We need the rear half of a laptop cooling pad, 50,000 a year, to hold two fans and stand on a desk. From a datum on its top face, mid-width at the front edge (y rearward, z square to the face), the face rises rearward at 11°, with the datum 22.9 mm above the desk. Two rubber feet, 21 × 8 × 2 mm, go underneath at x = ±116, centred 112.4 mm back along the desk. The front half butts at y = 0 and turns on 3 mm coiled spring pins at z = −16.4, from x = ±101.5 outward; its knuckles start at ±119.5. Fans of 80 × 80 × 15 mm, with M3 countersunk screws on 71.5 mm squares, centre on x = ±60, y = 48. A barrel socket, neck 8 mm with 7.3 mm flats, faces rearward at mid-width. Blade openings stay under 8 mm, air must escape beneath a flat laptop, and the load is 20 N spread plus 10 N through the pins.

One piece of 1.5 mm aluminium 5052-H32 can be deck, leg and hinge at once, and the volume carries a progressive die. The rear edge bends down into a leg with a 9 mm sole, wide enough for the 8 mm feet.

Half the spread load and all the pin load arrive at the front edge, about 20 N. Two 30 mm wide props take it to the desk. Each carries 10 N at a 7.7 mm lever, so 77 / (30 × 1.5² / 6) = 7 MPa. Their ends turn back, so that a round heel touches the desk and not a cut edge.

The front flange leans 6.5°, which brings its curled knuckles onto the pin axis. They end at x = ±119.1, 0.4 mm short of the neighbour's.

Arc slots 6 mm wide form the grilles. Countersinks 5.6 mm across seat the screws, and 2 mm domes at the rear corners hold the laptop up for the air. The socket hole has two flats against turning.

CAD program (FreeCAD, mm):

```python
"""Rear panel."""

from math import asin, cos, degrees, radians, sin, tan
import FreeCAD as App
import Part
from FreeCAD import Vector

WIDTH, DEPTH = 292, 115
T = 1.5  # sheet
R = 1.5  # inside radius of the bends
RO = R + T
SLOPE = 11  # of the deck; keeps the front fan nuts off the desk
RAKE = 1  # of the rear leg, inward, so that one stroke bends its sole
SOLE = 9  # flat of the lip under the rear leg
CORNER = 2  # radius of the blank's corners
SLOT_W, SLOT_PITCH = 4, 8
REAR_ROWS, REAR_SLOT_X = 7, 134  # centre of the outer ends
REAR_SLOT_R = 44  # the other ends lie on this circle round a fan
FAN_X, FAN_Y = 60, 48
ARC_RADII, ARC_W, BRIDGE = (15, 25, 35), 6, 6
HUB_HOLE, HUB_HOLE_R = 4, 7
RIB_W, RIB_H, RIB_SLOPE, RIB_BLENDS = 3.5, 0.5, 30, (1.5, 1.5)
LONG_RIB_L, LONG_RIB_PITCH, LONG_RIB_PAIRS, LONG_RIB_Y = 40.5, 62.5, 4, 101
DOME_D, DOME_H, DOME_SLOPE, DOME_BLENDS = 10, 2, 45, (1, 5)
DOME_X, DOME_Y = 132, 98
LEAN, FLANGE = 6.5, 7.5  # angle and flat length of the joint flanges
EYE, CURL = 3, 295  # bore and wrap of a knuckle, sized in the die to the H12 hole of the spring pin
KNUCKLE_L, KNUCKLE_INSET, KNUCKLE_GAP = 22, 4.5, 0.4
PROP_X, TOE = (50, 80), 3  # two tongues of the joint flange, turned back at the end, stand on their round heels
FAN_P = 71.5
SCREW_HEAD = 5.6
SCREW_HOLE = 3.4
SOCKET_DOWN, SOCKET_PLAY = 11, 0.2  # in the middle of the rear leg, from its bend
NECK_D = 8
NECK_FLATS = 7.3
FOOT_T = 2
SIDES = (-1, 1)
SIN_S, COS_S = sin(radians(SLOPE)), cos(radians(SLOPE))
SIN_L, COS_L = sin(radians(LEAN)), cos(radians(LEAN))
JOINT_Z = RO + (DEPTH - RO) * SIN_S - R * COS_S  # top of the joint over the desk
LEG = (JOINT_Z + (DEPTH - RO) * SIN_S - RO * COS_S - RO - FOOT_T) / cos(radians(SLOPE - RAKE))  # flat of the rear leg
AXIS = RO + (RO * (1 - COS_L) + EYE / 2) / SIN_L  # hinge axis under the top face
TONGUE = (AXIS - RO) * COS_L - RO * SIN_L  # flat of the flange up to a curl
FLANGE_ORIGIN = Vector(0, RO * (1 - COS_L), -RO * (1 + SIN_L))
PROP = (JOINT_Z + RO * (SIN_S - COS_S) - RO) / cos(radians(SLOPE + LEAN))  # flat up to a heel
FRONT_KNUCKLE_X = (WIDTH / 2 - KNUCKLE_INSET - KNUCKLE_L, WIDTH / 2 - KNUCKLE_INSET)
REAR_KNUCKLE_X = tuple(x - KNUCKLE_L - KNUCKLE_GAP for x in FRONT_KNUCKLE_X)
X_AXIS = Vector(1, 0, 0)

# centres of the bends in the YZ plane
FRONT = (RO, -RO)
KNEE = (DEPTH - RO, -RO)
HEEL = (KNEE[0] - LEG * sin(radians(RAKE)), KNEE[1] - LEG * cos(radians(RAKE)))
BENDS = [(FRONT, 180 + LEAN, 90), (KNEE, 90, -RAKE), (HEEL, -RAKE, -90 - SLOPE)]  # centre, first and last angle


def row(count, pitch, middle=0):
    return [middle + (i - (count - 1) / 2) * pitch for i in range(count)]


def at(centre, radius, angle, along=0):
    """Point on a circle, moved along the clockwise tangent."""
    s, c = sin(radians(angle)), cos(radians(angle))
    return centre[0] + radius * c + along * s, centre[1] + radius * s - along * c


def arc_half_angle(radius):
    """To the end centres of an arc slot, so that the diagonal bridges have one width."""
    return 45 - degrees(asin((BRIDGE + ARC_W) / 2 / radius))


def rear_slots():
    """Left end centre, right end centre and y of each straight slot beside the grilles."""
    for y in row(REAR_ROWS, SLOT_PITCH):
        clear = (REAR_SLOT_R ** 2 - y ** 2) ** 0.5
        for x0, x1 in ((-REAR_SLOT_X, -FAN_X - clear), (clear - FAN_X, FAN_X - clear), (FAN_X + clear, REAR_SLOT_X)):
            yield x0, x1, FAN_Y + y


FANS = [(side * FAN_X, FAN_Y) for side in SIDES]
FAN_HOLES = [(x, y) for x in row(2, FAN_P) for y in row(2, FAN_P)]
SCREWS = [(fx + x, fy + y) for fx, fy in FANS for x, y in FAN_HOLES]
DOMES = [(side * DOME_X, DOME_Y) for side in SIDES]
LONG_RIBS = [(x, y) for x in row(LONG_RIB_PAIRS, LONG_RIB_PITCH) for y in row(2, SLOT_PITCH, LONG_RIB_Y)]


def edges_at(shape, y, z):
    """Edges whose middle has this y and z."""
    return [e for e in shape.Edges if abs(e.CenterOfMass.y - y) + abs(e.CenterOfMass.z - z) < 1e-4]


def bent_sheet():
    """Deck with its rear leg and sole, and the beginning of the joint flange."""
    def point(*args):
        return Vector(-WIDTH / 2, *at(*args))

    def bend(centre, radius, first, last):
        return [point(centre, radius, angle) for angle in (first, (first + last) / 2, last)]

    path = [[point(FRONT, radius, 180 + LEAN, -FLANGE / 2) for radius in (R, RO)]]
    path += [bend(centre, RO, first, last) for centre, first, last in BENDS]
    path.append([point(HEEL, radius, -90 - SLOPE, SOLE) for radius in (RO, R)])
    path += [bend(centre, R, last, first) for centre, first, last in reversed(BENDS)]

    curves = []
    for i, points in enumerate(path):
        curves.append(Part.LineSegment(path[i - 1][-1], points[0]))
        curves.append(Part.Arc(*points) if len(points) == 3 else Part.LineSegment(*points))
    outline = Part.Wire([curve.toShape() for curve in curves])
    sheet = Part.Face(outline).extrude(Vector(WIDTH, 0, 0))

    tip = at(HEEL, R + T / 2, -90 - SLOPE, SOLE)
    return sheet.makeFillet(CORNER, edges_at(sheet, *tip))


def flange_section(x0, x1, y):
    """Cross section of a tongue at its end."""
    corners = [(x0, 0), (x1, 0), (x1, T), (x0, T), (x0, 0)]
    return Part.Face(Part.makePolygon([Vector(x, y, z) for x, z in corners]))


def joint_flange():
    """Flange with its knuckles and props, lying on the XY plane with the bend at y = 0."""
    flange = Part.makeBox(WIDTH, FLANGE, T, Vector(-WIDTH / 2, 0, 0))
    tongues = []
    for (x0, x1), length in ((REAR_KNUCKLE_X, TONGUE), (PROP_X, PROP)):
        for x in (x0, -x1):
            tongues.append(Part.makeBox(x1 - x0, length, T, Vector(x, 0, 0)))
    flange = flange.multiFuse(tongues).removeSplitter()
    flange = flange.makeFillet(CORNER, edges_at(flange, FLANGE, T / 2))

    ends = []
    x0, x1 = REAR_KNUCKLE_X
    for x in (x0, -x1):
        section = flange_section(x, x + x1 - x0, TONGUE)
        ends.append(section.revolve(Vector(0, TONGUE, -EYE / 2), Vector(-1, 0, 0), CURL))

    # the square bend and toe at the end of each prop
    x0, x1 = PROP_X
    width = x1 - x0
    for x in (x0, -x1):
        section = flange_section(x, x + width, PROP)
        ends.append(section.revolve(Vector(0, PROP, RO), X_AXIS, 90))
        toe = Part.makeBox(width, T, TOE, Vector(x, PROP + R, RO))
        ends.append(toe.makeFillet(CORNER, edges_at(toe, PROP + R + T / 2, RO + TOE)))
    return flange.multiFuse(ends)


def bump(length, width, height, slope, root, crown):
    """A blended rib or dome on a patch of sheet."""
    run = height / tan(radians(slope))
    foot, top, rim = (width + run) / 2, (width - run) / 2, (width + run + root) / 2
    end = (length - width) / 2  # centre of the round end
    outline = [(0, -T / 2), (rim, -T / 2), (rim, 0), (foot, 0), (top, height), (0, height), (0, -T / 2)]
    profile = Part.Face(Part.makePolygon([Vector(end, y, z) for y, z in outline]))
    centre, down = Vector(end, 0, 0), Vector(0, 0, -1)
    if length > width:
        half = [profile.revolve(centre, down, 180), profile.extrude(Vector(-2 * end, 0, 0))]
        other_half = [part.rotated(Vector(0, 0, 0), down, 180) for part in half]
        form = half[0].multiFuse(half[1:] + other_half).removeSplitter()
    else:
        form = profile.revolve(centre, down, 360)

    patch = next(face for face in form.Faces if abs(face.CenterOfMass.z) < 1e-6)
    form = form.makeFillet(root, min(patch.Wires, key=lambda wire: wire.Length).Edges)
    return form.makeFillet(crown, [e for e in form.Edges if abs(e.CenterOfMass.z - height) < 1e-6])


def emboss(length, width, height, slope, blends):
    """What a rib or dome adds on top of the deck, and what it takes away one thickness lower."""
    return (
        bump(length, width, height, slope, *blends),
        bump(length, width, height, slope, *blends[::-1]).translated(Vector(0, 0, -T)),
    )


def placed(form, places):
    return [form.translated(Vector(x, y, 0)) for x, y in places]


def punch(curves):
    """Cutter through the deck."""
    return Part.Face(Part.Wire([curve.toShape() for curve in curves])).extrude(Vector(0, 0, -T))


def flat_arc(*points):
    return Part.Arc(*[Vector(x, y, 0) for x, y in points])


rib = emboss(LONG_RIB_L, RIB_W, RIB_H, RIB_SLOPE, RIB_BLENDS)
dome = emboss(DOME_D, DOME_D, DOME_H, DOME_SLOPE, DOME_BLENDS)

hub = (0, 0)
grille = [
    Part.makeCylinder(HUB_HOLE / 2, T, Vector(*at(hub, HUB_HOLE_R, angle), -T)) for angle in (0, 90, 180, 270)
]
for radius in ARC_RADII:
    half = arc_half_angle(radius)
    inner, outer = radius - ARC_W / 2, radius + ARC_W / 2
    for middle in (0, 90, 180, 270):
        first, last = middle - half, middle + half
        grille.append(punch([
            flat_arc(at(hub, outer, first), at(hub, outer, middle), at(hub, outer, last)),
            flat_arc(at(hub, outer, last), at(hub, radius, last, -ARC_W / 2), at(hub, inner, last)),
            flat_arc(at(hub, inner, last), at(hub, inner, middle), at(hub, inner, first)),
            flat_arc(at(hub, inner, first), at(hub, radius, first, ARC_W / 2), at(hub, outer, first)),
        ]))
grille = Part.makeCompound(grille)

slots = []
for x0, x1, y in rear_slots():
    low, high = y - SLOT_W / 2, y + SLOT_W / 2
    slots.append(punch([
        Part.LineSegment(Vector(x0, low, 0), Vector(x1, low, 0)),
        flat_arc((x1, low), (x1 + SLOT_W / 2, y), (x1, high)),
        Part.LineSegment(Vector(x1, high, 0), Vector(x0, high, 0)),
        flat_arc((x0, high), (x0 - SLOT_W / 2, y), (x0, low)),
    ]))

sink = (SCREW_HEAD - SCREW_HOLE) / 2  # depth of the 90 degree countersink
screw = Part.makeCylinder(SCREW_HOLE / 2, T - sink, Vector(0, 0, -T)).fuse(
    Part.makeCone(SCREW_HOLE / 2, SCREW_HEAD / 2, sink, Vector(0, 0, -sink))
)

# two flats keep the socket from turning
flats_h = NECK_FLATS + SOCKET_PLAY
flats = Part.makeBox(2 * NECK_D, T, flats_h, Vector(-NECK_D, R, -SOCKET_DOWN - flats_h / 2))
socket = Part.makeCylinder(
    (NECK_D + SOCKET_PLAY) / 2, T, Vector(0, R, -SOCKET_DOWN), Vector(0, 1, 0)
).common(flats)

panel = bent_sheet().fuse(joint_flange().rotated(Vector(0, 0, 0), X_AXIS, LEAN - 90).translated(FLANGE_ORIGIN))
panel = panel.removeSplitter()
panel = panel.cut(placed(grille, FANS)).cut(slots)
panel = panel.cut(placed(screw, SCREWS))
panel = panel.cut(socket.rotated(Vector(0, 0, 0), X_AXIS, -RAKE).translated(Vector(0, *KNEE)))
for (top, hollow), places in ((rib, LONG_RIBS), (dome, DOMES)):
    panel = panel.multiFuse(placed(top, places)).cut(placed(hollow, places))

result = panel.removeSplitter()
Part.show(result)
```
